Both skids of a spraying drone are plain 20 mm tubes, and each tube end needs a foot.
- The aircraft stands on the four feet alone, on concrete, gravel or a pickup's bed.
- Hard landing: 446 N on one foot.
- The first 60 mm of the tube is free. Further in, a screw head hangs 16.2 mm below the tube's axis and must stay off flat ground.
- The tube end is open and must be closed against mud.
- The foot is pushed on by hand and must not come off when the skid is dragged.
- Sun, crop chemicals, frost.
- Quantity: 40,000 a year.

Grip, cushioning and a closed end all point to a thick rubber cap. EPDM stands sun and weather, and a simple pressed moulding suits the shape.

The bore is 19.4 mm for a 20 mm tube, so the rubber stretches over it and holds. It grips over most of its 56 mm depth, and a wider mouth of 21.2 mm helps it start. The end is 5 mm thick and closes the tube.

Outside it is 40 mm across, which leaves about 10 mm of rubber under the tube. The outer edge of the closed end is rounded by 6 mm, so that end slides over stones and doesn't dig in. The mouth's outer edge stands 10 mm proud of the tube: when the skid is dragged, the trailing foot meets stones with it, and if it were square, they could push the foot off. This edge is therefore rounded too, by 8 mm, which leaves a flat lip of 1.4 mm round the bore.

The tube's axis stands 20 mm up, so the screw heads clear flat ground by 3.8 mm. In a hard landing 446 N bears on a strip of about 12 x 47 mm, which is 0.79 MPa, and rubber with a modulus of about 4 MPa gives 20% of its 10 mm, or 2 mm. The heads then still clear the ground by 1.8 mm. A foot 34 mm across would save some 23 g, but the heads would clear by only 0.8 mm and the rubber would give at least 1.2 mm, so they would strike the ground.

CAD program (CadQuery, mm):

```python
"""Skid foot, standing on its mouth: z runs along the tube's axis from the mouth, and the tube's end comes to z = FOOT_L."""

import cadquery as cq

LEG_D = 20

FOOT_L = 56
FOOT_R = 20  # keeps the screw heads, 16.2 below the tube's axis, off the ground in a hard landing

# both outer edges are rounded, to slide over stones
foot = (
    cq.Workplane("XZ")
    .moveTo(LEG_D / 2 + 0.6, 0)
    .lineTo(FOOT_R - 8, 0)
    .tangentArcPoint((FOOT_R, 8), relative=False)
    .lineTo(FOOT_R, FOOT_L + 5 - 6)
    .tangentArcPoint((FOOT_R - 6, FOOT_L + 5), relative=False)
    .lineTo(0, FOOT_L + 5)
    .lineTo(0, FOOT_L)
    .lineTo(LEG_D / 2 - 0.3, FOOT_L)
    .lineTo(LEG_D / 2 - 0.3, 2)
    .close()
    .revolve(360, (0, 0, 0), (0, 1, 0))
)

result = foot
```
